Housing for the main fuses of an electric drone, hung under its hub. Datum: centre of the housing's top face; x lengthwise, depths downward.

- Above: a 260 × 76 mm sheet, 2 mm thick, with a 48 mm cable hole at the centre, which a rubber gland closes from above. Screws come down at (±123, ±31) and (±81, ±32.5). Two M4 heads, 7.6 mm across and 2.2 mm high, stand under it at (±36.8, 0).
- Below: a removable door on the same eight points, over 3 mm foam.
- Inside, at each end: a plus bar 25 × 58 × 5 mm and five fuses, 11.5 mm apart, with M5 holes at 30 mm. In the middle: a minus bar 88 × 18 × 6 mm.
- Each pack's two 9 mm leads enter through a long side. From the fuses, leads up to 5 mm thick cross below the minus lugs to the cable hole.
- 75.6 V, 165 A per pack; a short must not spread.
- Fuses are changed from below.
- Rain; 30 a year.

Everything is reached from below, so the box is a tray hung open side down, with all parts on its roof and their screws facing the door.

Posts hold the minus bar at 12 mm depth and the plus bars at 14 mm. At each end a solid block carries five brass terminals level with the plus bar's face, at 19 mm, so the fuses lie flat. The terminals' knurls are 7 mm across and are pressed in hot, into 6.4 mm holes: in 7 mm ones nothing would grip, and a terminal could turn with its screw and leave a loose, hot joint. Walls 2 mm thick and 19 mm deep part minus from plus.

The pack lugs reach 30 mm deep, and the fuses' leads, which cross below the minus ones, 35.5 mm. The rim is at 35.3 mm, and foam pressed to 2.2 mm puts the door at 37.5 mm. Walls are 2.5 mm. Each lead has a 13 mm hole for a grommet.

A 47.6 mm collar centres the box in the sheet's hole, and two recesses clear the screw heads.

So many posts and walls would need a costly mould. At 30 a year I print it in nylon powder, in a flame-retardant PA12.

CAD program (build123d, mm):

```python
"""Power box. Its roof is laid on a film of sealant."""

import math
from build123d import *

CORE_SCREW = 26
BOX_L, BOX_W, BOX_H, BOX_WALL, BOX_LID_T = 260, 76, 37.5, 2.5, 2  # the box hangs open side down; its heights run down from the lid
BOX_END_SCREW = (123, 31)
BOX_SIDE_SCREW = (81, 32.5)
BOX_TAPE_FITTED = 2.2
BOX_WAY = 44
BOX_COLLAR = 48
BOX_BARRIER = (46.5, 19)
BOX_GROMMET = 13
BUS_T = 6
BUS_Z = 12
BUS_LUG = 27
BUS_FIX = 39
PLUS_L = 58
PLUS_T = 5
PLUS_Z = 14
PLUS_LUG = (109, 4)
PLUS_FIX = (-10, -23)
FUSE_X = 81
FUSE_SPAN = 30
FUSE_PITCH = 11.5
FUSE_W = 11
TERMINAL_HOLE = 6.4  # the terminals' knurls, 7 across, are pressed in hot
TERMINAL_L = 8
TERMINAL_SEAT_H = 2
LUG_AXIS = 5.5
LOW, HIGH = (Align.CENTER, Align.CENTER, Align.MIN), (Align.CENTER, Align.CENTER, Align.MAX)
FLIP = Rot(180, 0, 0)
TO_Y = Rot(-90, 0, 0)


def corners(x, y):
    return [(i * x, j * y) for i in (-1, 1) for j in (-1, 1)]


def on_nose(x, y):
    """A point given along the drone's arms, in the box's axes, which lie at 45 degrees to them."""
    return -(x + y) / math.sqrt(2), (x - y) / math.sqrt(2)


def at(points, z=0, turn=Rot()):
    return [Pos(x, y, z) * turn for x, y in points]


def holes(places, d, depth):
    with Locations(*places):
        Cylinder(d / 2, depth, align=HIGH, mode=Mode.SUBTRACT)


CORE_UNDER_HOLES = [(-CORE_SCREW, -CORE_SCREW), (CORE_SCREW, CORE_SCREW)]
BOX_LID_HOLES = [on_nose(x, y) for x, y in CORE_UNDER_HOLES]
BOX_SCREWS = corners(*BOX_END_SCREW) + corners(*BOX_SIDE_SCREW)
BOX_RIM, FUSE_Z = BOX_H - BOX_TAPE_FITTED, PLUS_Z + PLUS_T
FUSE_ROW = [k * FUSE_PITCH for k in range(-2, 3)]  # the middle one feeds a converter
FUSE_INS, FUSE_OUTS = ([(FUSE_X + side * FUSE_SPAN / 2, y) for y in FUSE_ROW] for side in (1, -1))
PLUS_SCREWS, BUS_SCREWS = [(PLUS_LUG[0], y) for y in PLUS_FIX], [(-BUS_FIX, 0), (BUS_FIX, 0)]
PACK_LUGS = [Pos(*PLUS_LUG, FUSE_Z), Pos(BUS_LUG, 0, BUS_Z + BUS_T)]  # plus, minus
PACK_WAYS = [Pos(lug.position.X, BOX_W / 2, lug.position.Z + LUG_AXIS) * TO_Y for lug in PACK_LUGS]


def both_ends(points):
    return [(side * x, side * y) for side in (1, -1) for x, y in points]


with BuildPart() as box:
    with BuildSketch():
        RectangleRounded(BOX_L, BOX_W, 4)
    extrude(amount=BOX_RIM)
    with BuildSketch(Plane.XY.offset(BOX_WALL)):
        RectangleRounded(BOX_L - 2 * BOX_WALL, BOX_W - 2 * BOX_WALL, 2)
        with Locations(*corners(BOX_END_SCREW[0] + 1, BOX_END_SCREW[1] + 1)):
            RectangleRounded(10, 10, 3, mode=Mode.SUBTRACT)
        with Locations(*corners(BOX_SIDE_SCREW[0], BOX_SIDE_SCREW[1] + 1)):
            RectangleRounded(9, 9, 2, mode=Mode.SUBTRACT)
    extrude(amount=BOX_H, mode=Mode.SUBTRACT)
    Cylinder(BOX_COLLAR / 2 - 0.2, BOX_LID_T, align=HIGH)  # centres the box in the lid, up against the gland
    holes(at([(0, 0)], BOX_WALL), BOX_WAY, BOX_WALL + BOX_LID_T)
    with Locations(*BOX_LID_HOLES):  # over the heads of the lid's screws
        Cylinder(6.5, 4, align=LOW)
    with Locations(*both_ends([(BOX_BARRIER[0], 0)])):
        Box(2, BOX_W - BOX_WALL, BOX_BARRIER[1], align=LOW)
    with Locations(*both_ends([FUSE_OUTS[2]])):
        Box(FUSE_W, PLUS_L, FUSE_Z - TERMINAL_SEAT_H, align=LOW)
    for points, height in ((BUS_SCREWS, BUS_Z), (both_ends([*PLUS_SCREWS, (PLUS_LUG[0], -PLUS_FIX[1])]), PLUS_Z)):
        with Locations(*points):
            Cylinder(4.5, height, align=LOW)
    holes(at(BOX_LID_HOLES, 0, FLIP), 9, 2.6)
    holes(at(BUS_SCREWS, BUS_Z), 2.4, 7.8)
    holes(at(both_ends(PLUS_SCREWS), PLUS_Z), 2.4, 10)
    holes(at(both_ends(FUSE_OUTS), FUSE_Z - TERMINAL_SEAT_H), TERMINAL_HOLE, TERMINAL_L + 1.5)
    holes(at(BOX_SCREWS, 0, FLIP), 2.4, 12)
    holes(at(BOX_SCREWS, BOX_RIM), 4, 8)
    holes([turn * place for turn in (Rot(), Rot(0, 0, 180)) for place in PACK_WAYS], BOX_GROMMET, BOX_WALL)

result = box.part
```
